Hot gas from a breaker's arc must escape at the end of the case, past the cable terminals, while fingers stay out. A flat screen closes the front part of each terminal bay.

- The bay is 27 mm wide. Grooves in both side walls are 29.1 mm apart, bottom to bottom, and 1.7 mm wide at their tightest.
- The screen slides in from the front after the cable bolt is fitted. A lid then closes the bay, its rear face about 5.5 mm behind the case's front.
- The grooves end 49.5 mm behind the front. Behind that, the cable lug passes.
- The live bolt head begins 47 mm behind the front.
- No opening may admit a 12 mm finger.
- It meets short bursts of arc gas, at up to 660 V.
- Make 180,000 a year.

A flat insulating piece at 180,000 a year suits die cutting from sheet. Vulcanised fibre cuts cleanly and stands brief arc gas without melting.

The screen is 28.6 × 43.5 mm and 1 mm thick. It overlaps each groove by 0.8 mm and slides freely in the 1.7 mm slot. It runs from 6 mm behind the case's front to the groove's end, so the lid holds it and the lug still passes behind.

Three slots, 4.4 × 9 mm with round corners, give about 113 mm² for gas and are too narrow for a finger. They lie near the front edge, 28.5 mm ahead of the live bolt head. The webs between them are 3.1 mm wide, enough for the steel rule die to cut without tearing.

The part in CadQuery (millimetres):

```python
"""Vent screen."""

import cadquery as cq

SCREEN_W = 28.6
SCREEN_Y = 49.5

screen = (
    cq.Workplane("XY")
    .moveTo(0, (6 + SCREEN_Y) / 2)
    .rect(SCREEN_W, SCREEN_Y - 6)
    .extrude(1)
    .edges("|Z")
    .fillet(0.5)
)

# vents
vents = (
    cq.Workplane("XY", origin=(0, 14, 0))
    .rarray(7.5, 1, 3, 1)
    .rect(4.4, 9)
    .extrude(1)
    .edges("|Z")
    .fillet(1.5)
)

result = screen.cut(vents)
```
